A kettle's neck joins its conical copper body to the lid and carries the handle. Heights are from the neck's foot.

- Body: the cone arrives at 48.5 degrees. Its 0.6 mm top edge can be hammered outward inside the neck and lines it up to 6.3 mm.
- Lid: a skirt of 78.9 mm diameter enters with 0.5 mm play and reaches down to 29 mm. The lid rests at 44 mm, on a circle of 83 mm diameter.
- A hoop of 2 mm copper wire, 83 mm mean diameter, centred at 42.2 mm, is to be enclosed at the mouth.
- Handle: two 0.8 mm tabs lie outside, toward the spout and opposite it, from 16 to 35 mm. Each has two 2.5 mm rivets at 26.1 mm, 6.5 degrees either side of its middle.
- Lift: 100 N, shared by the rivets.
- Steam and boiling drinking water.
- 400 a year, no forming dies.

The play fixes the bore at 79.4 mm. Half-hard copper, 0.8 mm thick, makes the outside 81 mm. Each rivet brings 25 N, which bears on the sheet at 12.5 MPa.

The ring is rolled from a strip cut by laser, and tinned inside. At its foot a bead stands 2 mm out from the wall. The cone's edge is hammered into it, and the lift then hangs on the bead. The mouth is rolled outward over the wire through 300 degrees, which gives the lid a smooth, round seat.

The side seam lies opposite the spout. It is lapped only between 7.2 and 21 mm, clear of the cone's edge below and of rivets and lid skirt above. Beyond the lap the edges butt, and the handle's tab covers the butt where the rivets sit. The four holes are 2.7 mm.

CAD program (CadQuery, mm):

```python
"""Neck."""

from math import acos, cos, degrees, radians, sin
import cadquery as cq

T = 0.6  # copper Cu-DHP: the cone half-hard, R240, the spout soft, R220
BASE_T = 0.8
NECK_T = 0.8
LAP, GAP = 3, 0.1  # overlap and play of a soldered joint
NECK_SEAM_W = 3
FOOT_D, SLOPE = 242, 48.5
NECK_D, NECK_H = 81, 44
BEAD_R, CREASE_R = 2, 1.1
SPIGOT_END = 1  # the cone's spigot lines the bead and ends this far above it
WIRE_D = 2
CURL_ANGLE = 300
RIVET_Z = 119
RIVET_SPREAD = 6.5
RIVET_D, RIVET_HOLE_D = 2.5, 2.7
WALL_R = (NECK_D - NECK_T) / 2
SLANT = (FOOT_D / 2 - WALL_R) / cos(radians(SLOPE))
CONE_H = SLANT * sin(radians(SLOPE))
NECK_Z = BASE_T + T + GAP + CONE_H
CREASE = degrees(acos(CREASE_R / (BEAD_R + CREASE_R)))
NECK_LAP = (2 * BEAD_R + 2 * CREASE_R + SPIGOT_END, RIVET_Z - 2 * RIVET_D - NECK_Z)  # between spigot and rivets
WIRE_Z = NECK_H - NECK_T - WIRE_D / 2


def polar(center, radius, angle):
    return center[0] + radius * cos(radians(angle)), center[1] + radius * sin(radians(angle))


def neck_profile():
    """Up the neck: the bead at its foot, the wall, and the rim that is rolled over the wire."""
    half = NECK_T / 2
    bead = (WALL_R, half + BEAD_R)
    crease = polar(bead, BEAD_R + CREASE_R, CREASE)
    wire = (WALL_R + half + WIRE_D / 2, WIRE_Z)
    curl_mid, curl_end = 180 - CURL_ANGLE / 2, 180 - CURL_ANGLE
    return (
        cq.Workplane("XZ")
        # outer face of the sheet
        .moveTo(*polar(bead, BEAD_R + half, -90))
        .threePointArc(polar(bead, BEAD_R + half, 0), polar(bead, BEAD_R + half, CREASE))
        .threePointArc(polar(crease, CREASE_R - half, 180 + CREASE / 2), polar(crease, CREASE_R - half, 180))
        .lineTo(WALL_R + half, WIRE_Z)
        .threePointArc(polar(wire, WIRE_D / 2, curl_mid), polar(wire, WIRE_D / 2, curl_end))
        # and back along its inner face
        .lineTo(*polar(wire, WIRE_D / 2 + NECK_T, curl_end))
        .threePointArc(polar(wire, WIRE_D / 2 + NECK_T, curl_mid), polar(wire, WIRE_D / 2 + NECK_T, 180))
        .lineTo(WALL_R - half, crease[1])
        .threePointArc(polar(crease, CREASE_R + half, 180 + CREASE / 2), polar(crease, CREASE_R + half, 180 + CREASE))
        .threePointArc(polar(bead, BEAD_R - half, 0), polar(bead, BEAD_R - half, -90))
        .close()
    )


neck = neck_profile().revolve(360, (0, 0, 0), (0, 1, 0))

# The soldered lap opposite the spout: one edge is stepped in under the other.
# Above the lap the bore is plain for rivets and lid, and the handle's tab straps the butt
length = NECK_LAP[1] - NECK_LAP[0]
across = cq.Plane(origin=(-WALL_R, 0, NECK_LAP[0]), xDir=(0, 1, 0), normal=(0, 0, 1))
lap = (
    cq.Workplane(across)
    .polyline([(LAP, 0), (-NECK_SEAM_W, 0), (-NECK_SEAM_W, -NECK_T / 2),
               (0, -1.5 * NECK_T - GAP), (LAP, -1.5 * NECK_T - GAP)])
    .close()
    .extrude(length)
)
groove = (
    cq.Workplane(across)
    .polyline([(0, NECK_T), (-NECK_SEAM_W, NECK_T), (-NECK_SEAM_W, NECK_T / 2), (0, -NECK_T / 2 - GAP)])
    .close()
    .extrude(length)
)
neck = neck.union(lap).cut(groove)

# Beyond the lap its corners are notched and the edges butt, so that only one thickness runs into the folds
for z in (-NECK_H / 2, length + NECK_H / 2):
    neck = neck.cut(cq.Workplane(across).workplane(offset=z).box(GAP, NECK_H, NECK_H))

# Two rivets on each tab of the handle, square to the neck: each drilling serves both tabs
for side in (-1, 1):
    drill = (
        cq.Workplane("YZ", origin=(0, 0, RIVET_Z - NECK_Z))
        .circle(RIVET_HOLE_D / 2)
        .extrude(NECK_D, both=True)
        .rotate((0, 0, 0), (0, 0, 1), side * RIVET_SPREAD)
    )
    neck = neck.cut(drill)

result = neck
```
